Each of the four solvents of a chromatography instrument, chosen from water, ethanol, methanol, heptane and ethyl acetate, stands in its own 2 L bottle in a tub on the roof, behind an opaque wall that ends 101 mm above the bottle's underside, at 15 to 32 °C; that makes 3,200 bottles a year. The middles of neighbouring bottles come as close as 145 mm, and the fume hood leaves 400 mm for the height. On the neck, measured from the rim, goes a GL45 cap (thread 45 mm, pitch 4 mm, 21 mm deep) that presses an O-ring of 39 mm mean diameter and 3.5 mm thickness on the rim with up to 1.5 Nm and dips a 29.5 mm sleeve 5 mm into the bore; an inlet filter 14 mm across hangs 9.4 mm off the axis and has to pass the neck, a radar looks down through it, and the user wants to read the level from outside.

Borosilicate glass resists all five solvents and shows the level. The bottle is blown in a mould, which forms the neck and its thread too, and then annealed.

At 136 mm across, it leaves 9 mm to its nearest neighbour. The side wall is 3.5 mm and the floor 4 mm, with a 16 mm radius round the foot, since a sharp corner would thin out in blowing and crack when set down. If the underside were flat across its 104 mm, a blown floor that sags even slightly would make the bottle rock. So it is hollowed by 2 mm at the middle, and the bottle stands on a ring 104 mm across and 2 mm wide. The inside rises with it, and is level across the middle 40 mm, where the inlet filter stands; this takes up 8 mL and lifts the marks by 0.6 mm. Inside, 129 mm across gives 131 cm², so 200 mL rises 15.3 mm. Eight marks at that pitch run from 400 to 1,800 mL. In the tub, though, only a level above 101 mm, or about 1.25 L, shows from the side; below that the user goes by the radar or lifts the bottle. The full 2 L stands at 159 mm, still below the sloping shoulder, and the whole bottle is 289 mm high.

The neck's bore is 34 mm. The filter's far edge lies 9.4 + 7 = 16.4 mm from the axis, so it passes with 0.6 mm to spare. The rim is then 5.5 mm wide and carries the O-ring near its middle. A narrow collar, 46 mm across, closes the thread below.

The part in CadQuery (millimetres):

```python
"""Bottle. The origin is the middle of the ring it stands on; the rim lies at z = BOTTLE_H."""

import cadquery as cq

BOTTLE_D, BOTTLE_H, BOTTLE_WALL = 136, 289, 3.5
NECK_D = 45


def spin(points):
    """An outline of (r, z), revolved about z."""
    return cq.Workplane("XZ").placeSketch(outline(points)).revolve(360, (0, 0, 0), (0, 1, 0))


def outline(points):
    corners = [p[:2] for p in points]
    sketch = cq.Sketch().polygon([*corners, corners[0]])
    for u, v, r in (p for p in points if len(p) == 3):
        sketch = sketch.vertices(cq.selectors.NearestToPointSelector((u, v, 0))).fillet(r).reset()
    return sketch


# the floor is hollowed from below, so that the bottle stands on a ring
BOTTLE_OUTSIDE = [(0, 2), (20, 2), (50, 0), (BOTTLE_D / 2, 0, 16), (BOTTLE_D / 2, 194, 45), (20, 256, 12), (20, 263), (23, 264), (23, 265),
                  (NECK_D / 2, 265.5), (NECK_D / 2, BOTTLE_H)]
BOTTLE_INSIDE = [(0, 6), (20, 6), (50, 4), (BOTTLE_D / 2 - BOTTLE_WALL, 4, 13), (BOTTLE_D / 2 - BOTTLE_WALL, 193, 42), (17, 254.5, 15),
                 (17, BOTTLE_H)]

# a tick for each 200 ml
ticks = (
    cq.Workplane("XY")
    .pushPoints([(BOTTLE_D / 2, 0, 5.6 + 15.3 * n) for n in range(2, 10)])
    .box(0.4, 12, 0.8)
    .rotate((0, 0, 0), (0, 0, 1), -50)
)

result = spin([*BOTTLE_OUTSIDE, *BOTTLE_INSIDE[::-1]]).cut(ticks)
```
